This part sends a stove's primary air down over the inside of the door glass. Heights are from the hearth plate, depths from the firebox's front face.

Air climbs two corner ducts. Each fills the space from 260 to 298 mm either side of the centre line and from 5 to 66 mm deep, and its open top is at 437 mm. Inward-facing ports, 46 mm deep and 60 mm high, sit at the top of each. The front plate's inner face is at 5 mm, and the side walls' inner faces are at ±298 mm, with 6 mm corner radii.

The door opening ends at 340 mm high and the visible glass at 335 mm. Smoke passes behind the part, so nothing may stand deeper than 66 mm. The firebox top comes later, with its underside at 448 mm, and the air path must be closed by welding before then. The inlet valve passes at most 1,640 mm², and it should do the metering. We build 3,000 a year.

One folded sheet can be the rear wall, the roof and the deflector. I make it in 3 mm S235, laser cut and folded, welded in and then painted.

The wall stands at 66 mm, level with the backs of the corner ducts, and spans the 520 mm between them. Below 377 mm it slopes forward and down to a tip at 335 mm, level with the top of the visible glass. The gap left at the front plate is about 7 mm, so the slot has 7.1 x 520 = 3,700 mm², over twice the valve's area. The valve keeps control.

The roof lies at 440 mm, 8 mm under the firebox top. Its ends run out to ±298 mm over the open ducts and close them, so every seam can be welded while the firebox is open above. Small slits free these ends from the bend, and the front corners are rounded to 6 mm to fit the firebox.

CAD program (FreeCAD, mm):

```python
"""Air wash. Turns the primary air down over the glass. Its roof shuts both corner ducts and the space between them before the firebox top goes on.

z = 0 is the room's floor; the hearth plate, from which the brief's heights are taken, is at z = 320.
"""

import FreeCAD as App
import Part
from FreeCAD import Vector
from math import hypot

WALL = 5
DUCT_T = 3
BODY_X = 303
BODY_R = 6
INNER_X = BODY_X - WALL
DUCT_X = 260
FRONT_DUCT_Y = 66
WASH_KNEE_Z, WASH_TOP, WASH_TIP = 697, 760, (14, 655)

tip_y, tip_z = WASH_TIP
run, rise = FRONT_DUCT_Y - tip_y, WASH_KNEE_Z - tip_z
slant = hypot(run, rise)
inner_y, inner_top = FRONT_DUCT_Y - DUCT_T, WASH_TOP - DUCT_T
inner_knee_z = WASH_KNEE_Z + DUCT_T * (slant - rise) / run


def nearest(shape, x, y, z):
    point = Vector(x, y, z)
    return min(shape.Edges, key=lambda e: e.CenterOfMass.distanceToPoint(point))


# Folded sheet: inner bend radius DUCT_T, outer 2 * DUCT_T
profile = [
    WASH_TIP,
    (FRONT_DUCT_Y, WASH_KNEE_Z),
    (FRONT_DUCT_Y, WASH_TOP),
    (WALL, WASH_TOP),
    (WALL, inner_top),
    (inner_y, inner_top),
    (inner_y, inner_knee_z),
    (tip_y - DUCT_T * rise / slant, tip_z + DUCT_T * run / slant),
]
points = [Vector(-DUCT_X, y, z) for y, z in profile]
wash = Part.Face(Part.makePolygon(points + points[:1])).extrude(Vector(2 * DUCT_X, 0, 0))
wash = wash.makeFillet(DUCT_T, [
    nearest(wash, 0, inner_y, inner_knee_z),
    nearest(wash, 0, inner_y, inner_top),
])
wash = wash.makeFillet(2 * DUCT_T, [
    nearest(wash, 0, FRONT_DUCT_Y, WASH_KNEE_Z),
    nearest(wash, 0, FRONT_DUCT_Y, WASH_TOP),
])

# Roof, notched at the rear for the folded sheet
notch = Part.makeBox(
    2 * (DUCT_X + DUCT_T), 2 * DUCT_T, DUCT_T,
    Vector(-DUCT_X - DUCT_T, FRONT_DUCT_Y - 2 * DUCT_T, inner_top),
)
roof = Part.makeBox(
    2 * INNER_X, FRONT_DUCT_Y - WALL, DUCT_T, Vector(-INNER_X, WALL, inner_top)
)
roof = roof.makeFillet(BODY_R, [
    nearest(roof, x, WALL, inner_top + DUCT_T / 2) for x in (-INNER_X, INNER_X)
])
roof = roof.cut(notch)

result = wash.fuse(roof).removeSplitter()
Part.show(result)
```
